Outer half of a toy truck's driven track wheel. Datum: the belt's middle plane on the wheel axis; z outward, mm.
- Rubber belt, 36 wide, its inner face on a 68 circle. Side teeth 3 wide at the root, 2.2 at the tip and 2 high, 28 to a turn, lie from z 9 to 18, one at 0°. Middle lugs need free way to z 2.5.
- Inner half: three bosses for 2.6 mm screws end at z 10.5, radius 11.5, at 45°, 165° and 285°. Its groove floor, radius 28, reaches z 5. Its centre hole, radius 7.6, spans z −4.5 to −2.5 with a 1.9 wide keyway at 105°.
- Driving hexagon: 10 across flats at z −8.5, narrowing evenly to 9.76 at its end, z 5.2. The axle ends at z 6, tapped M3 for a screw 10 long.
- Loads: 0.5 N·m stalled, 14 N belt pull, 150 N landing.
- Left and right wheels use it: 200,000 a year.

The joint lies at the wall of the lug groove, so this half has no undercut and drops out of a plain two-part mould. ABS is tough enough for the knocks and takes the wheel's colour right through.

Torque enters through a hexagonal socket 14 mm deep, 10.2 across flats. The hub round it is 15 mm across, which leaves 1.5 mm at the corners. A 3.5 mm floor closes the socket, and the M3 screw clamps it on the axle's end.

From the hub a 2 mm dish runs out to the rim. It lies on the other half's three bosses and is screwed there. A key on the hub, 1.8 mm wide at the dish and drafted to 1.55 where it enters the 1.9 keyway, finds the place. With the screws in their 2.9 holes, both rows of teeth then line up within 0.45 mm at the rim; the belt's teeth have 0.6 to spare on each side, so both rows enter their gaps without twisting the belt. Under pull, the row that leads bears first.

The 28 teeth narrow from 3.8 to 3 mm, and the gaps between them are wider than the belt's teeth, so rubber can enter and leave freely. Slots and small holes pierce the dish.

The model, in CadQuery:

```python
"""Rear wheel outer."""

from math import acos, cos, pi, sin
import cadquery as cq

SIDES = -1, 1
WALL = 2
FINE_DRAFT = 0.5  # ribs, bosses and bores
COVE, ROOT = WALL / 2, 0.6  # radii of inside corners: between walls, and at ribs and bosses
CLEARANCE = 2.9
BELT_W = 36
TOOTH_H = 2
GROOVE_W = 5
REAR_R, REAR_TEETH = 34, 28
REAR_ROOT = REAR_R - TOOTH_H - 0.2
RIM_LAND = 8.5  # the rear wheel's teeth begin this far from its middle
DISH_Z, HUB_SEAT, HUB_END, HUB_INNER = 12.5, 9.5, 6, -8  # from the belt's middle, outward
WHEEL_SCREW_R, WHEEL_SCREW_AT, WHEEL_SLOT_R, WHEEL_SLOT_AT = 11.5, 45, 20, 105
HEX_AF = 10


def around(shape, start, count):
    """Copies of a shape, turned evenly about z."""
    return cq.Workplane("XY").polarArray(0, start, 360, count).eachpoint(lambda loc: shape.val().moved(loc))


def hexagon(across_flats, z0, z1, draft):
    return cq.Workplane("XY", origin=(0, 0, z0)).polygon(6, across_flats / cos(pi / 6)).extrude(z1 - z0, taper=draft)


def rear_wheel_teeth():
    """The pockets between them take the belt's side rows; one lies at 0°."""
    z0 = RIM_LAND - 0.5
    tooth = (
        cq.Workplane("XY", origin=(0, 0, z0))
        .polyline([(REAR_ROOT - 0.6, -2), (REAR_R - 0.2, -1.5), (REAR_R - 0.2, 1.5), (REAR_ROOT - 0.6, 2)])
        .close()
        .extrude(BELT_W / 2 - z0, taper=FINE_DRAFT)
    )
    return around(tooth, 180 / REAR_TEETH, REAR_TEETH)


def wheel_slots():
    a, b = WHEEL_SLOT_R - 3, WHEEL_SLOT_R + 3
    ra, rb = 1.5, 1.9
    way = acos((ra - rb) / (b - a))  # where the straight sides touch the round ends
    slot = (
        cq.Workplane("XY", origin=(0, 0, DISH_Z))
        .moveTo(a + ra * cos(way), ra * sin(way))
        .threePointArc((a - ra, 0), (a + ra * cos(way), -ra * sin(way)))
        .lineTo(b + rb * cos(way), -rb * sin(way))
        .threePointArc((b + rb, 0), (b + rb * cos(way), rb * sin(way)))
        .close()
        .extrude(-WALL)
    )
    return around(slot, WHEEL_SLOT_AT, 3)


def holes(radius, angle, d):
    return cq.Workplane("XY", origin=(0, 0, DISH_Z)).polarArray(radius, angle, 360, 3).circle(d / 2).extrude(-WALL)


edge, wall, root = BELT_W / 2, GROOVE_W / 2, REAR_ROOT
corners = [
    (30.6, wall), (REAR_R, wall), (REAR_R - 0.12, RIM_LAND), (root, RIM_LAND), (root - 0.1, edge), (29.9, edge), (29.2, DISH_Z), (7.5, DISH_Z), (6.5, DISH_Z + 1),
    (4, DISH_Z + 1), (3.8, HUB_SEAT), (1.7, HUB_SEAT), (1.7, HUB_INNER), (7.4, HUB_INNER), (7.6, DISH_Z - WALL), (30.2, DISH_Z - WALL),
]
profile = (
    cq.Sketch()
    .polygon(corners + corners[:1])
    .vertices(cq.selectors.BoxSelector((7, DISH_Z - WALL - 0.3, -1), (30.4, DISH_Z + 0.3, 1)))
    .fillet(COVE)
    .reset()
    .vertices(cq.selectors.BoxSelector((3.6, HUB_SEAT - 0.2, -1), (4, HUB_SEAT + 0.2, 1)))
    .fillet(ROOT)
    .reset()
)
wheel = cq.Workplane("XZ").placeSketch(profile).revolve(360, (0, 0, 0), (0, 1, 0))
wheel = wheel.union(rear_wheel_teeth())

# key that lines up the two rows of teeth
key = (
    cq.Workplane("XY", origin=(0, 0, DISH_Z - WALL))
    .transformed(rotate=(0, 0, WHEEL_SLOT_AT))
    .center(8, 0)
    .rect(2, 1.8)
    .extrude(HUB_INNER + 2 - (DISH_Z - WALL), taper=FINE_DRAFT)
)
wheel = (
    wheel.union(key)
    .cut(hexagon(HEX_AF + 0.2, HUB_INNER, HUB_END, FINE_DRAFT))
    .cut(hexagon(HEX_AF + 1, HUB_INNER, HUB_INNER + 0.6, 45))
)
wheel = wheel.cut(wheel_slots()).cut(holes(WHEEL_SCREW_R, WHEEL_SCREW_AT, CLEARANCE))
for s in SIDES:
    wheel = wheel.cut(holes(WHEEL_SLOT_R + 1, WHEEL_SCREW_AT + s * 17, 2.6))

result = wheel
```
